- Fixed to a tiled wall, it holds the bracket arm of a shower riser. Distances are from the wall, on the post's axis.
- The arm has a 14.2 mm bore and starts 7 mm from the wall. It can settle 1.5 mm nearer or 7 mm further out.
- An M4 set screw in the arm, 31 mm from the wall when the arm starts at 7 mm, must find a hold over that whole range.
- The arm's bore is closed 44 mm from the wall, or 42.5 mm at its nearest.
- Three 4.2 mm screws with 8 mm heads go into wall plugs. The height must adjust by at least 2 mm each way after drilling.
- A cup-shaped cover, 56.8 mm inside and 15 mm high, slips over the foot and must stay on by itself.
- Load: 50 N at 62 mm from the wall, any direction.
- Damp, but hidden once fitted. Yearly need: 20,000.

A wide foot with slots and a slim post suit a zinc die casting; only the post, its groove and the rim's groove are turned. It is plated against damp, not for looks.

The flange is 56.4 mm across and 5 mm thick, just inside the cover. Its three slots are 9 × 5 mm and all upright, so 4.2 mm screws allow 2.4 mm up and down. They lie on a 19.5 mm radius.

The post is 14 mm across and 42.5 mm long, as far as the arm's closed end allows. A groove from 27.5 to 40 mm, with a 10.5 mm root, receives the set screw at every setting and keeps its marks off the sliding surface. With the tapered core hole, 50 N at 62 mm gives about 17 MPa at the groove's inner end.

An O-ring in the flange's rim grips the cover. The groove's 53.4 mm root leaves 1.7 mm for a 2 mm cord, a 15% squeeze: enough to hold, yet it pulls off by hand.

The model, in FreeCAD:

```python
"""Wall post."""

from math import cos, radians, sin, tan

import FreeCAD as App
import Part
from FreeCAD import Vector

M4_D = 4
GLAND = 2.8
LEAD = 0.5
ARM_SCREW = 31
POST_D = 14
POST_L = 42.5
POST_ROOT = 10.5
POST_TRAVEL = (-1.5, 7)
POST_FLANGE, POST_SHOULDER, COVER_RING_ROOT = (56.4, 5), 5.5, 53.4  # an O-ring in the flange's rim holds the cover
WALL_SCREW_R, WALL_SCREW_ANGLES, WALL_SLOT = 19.5, (90, 210, 330), (9, 5)  # upright slots give 2.4 mm each way


def groove(root, z, width=GLAND, depth=4):
    base = Vector(0, 0, z - width / 2)
    outer = Part.makeCylinder(root / 2 + depth, width, base)
    return outer.cut(Part.makeCylinder(root / 2, width, base))


def polar(radius, angle):
    return radius * cos(radians(angle)), radius * sin(radians(angle))


def tapered_slot(length, width, height, taper):
    r1 = width / 2
    r2 = r1 + height * tan(radians(taper))
    y = (length - width) / 2
    end = Part.makeCone(r1, r2, height, Vector(0, y, 0), Vector(0, 0, 1), 180)
    other_end = end.rotated(Vector(0, 0, 0), Vector(0, 0, 1), 180)
    section = Part.makePolygon([
        Vector(-r1, -y, 0),
        Vector(r1, -y, 0),
        Vector(r2, -y, height),
        Vector(-r2, -y, height),
        Vector(-r1, -y, 0),
    ])
    middle = Part.Face(section).extrude(Vector(0, 2 * y, 0))
    return middle.multiFuse([end, other_end]).removeSplitter()


POST_GROOVE = (ARM_SCREW + POST_TRAVEL[0] - M4_D / 2, ARM_SCREW + POST_TRAVEL[1] + M4_D / 2)

(d, t), r = POST_FLANGE, POST_D / 2

profile = [
    (3.4, 0),
    (d / 2, 0),
    (d / 2 - 0.1, t),
    (r + 1, t),
    (r + 1, POST_SHOULDER),
    (r, POST_SHOULDER),
    (r, POST_L - LEAD),
    (r - LEAD, POST_L),
    (2.5, POST_L),
]
points = [Vector(x, 0, z) for x, z in profile]
post = Part.Face(Part.makePolygon(points + points[:1])).revolve(Vector(0, 0, 0), Vector(0, 0, 1), 360)

wall_slot = tapered_slot(*WALL_SLOT, t, 2)
wall_slots = [
    wall_slot.translated(Vector(*polar(WALL_SCREW_R, angle), 0))
    for angle in WALL_SCREW_ANGLES
]

result = post
for slot in wall_slots:
    result = result.cut(slot)
result = (
    result.cut(groove(POST_ROOT, sum(POST_GROOVE) / 2, POST_GROOVE[1] - POST_GROOVE[0]))
    .cut(groove(COVER_RING_ROOT, POST_FLANGE[1] / 2))
    .removeSplitter()
)
Part.show(result)
```
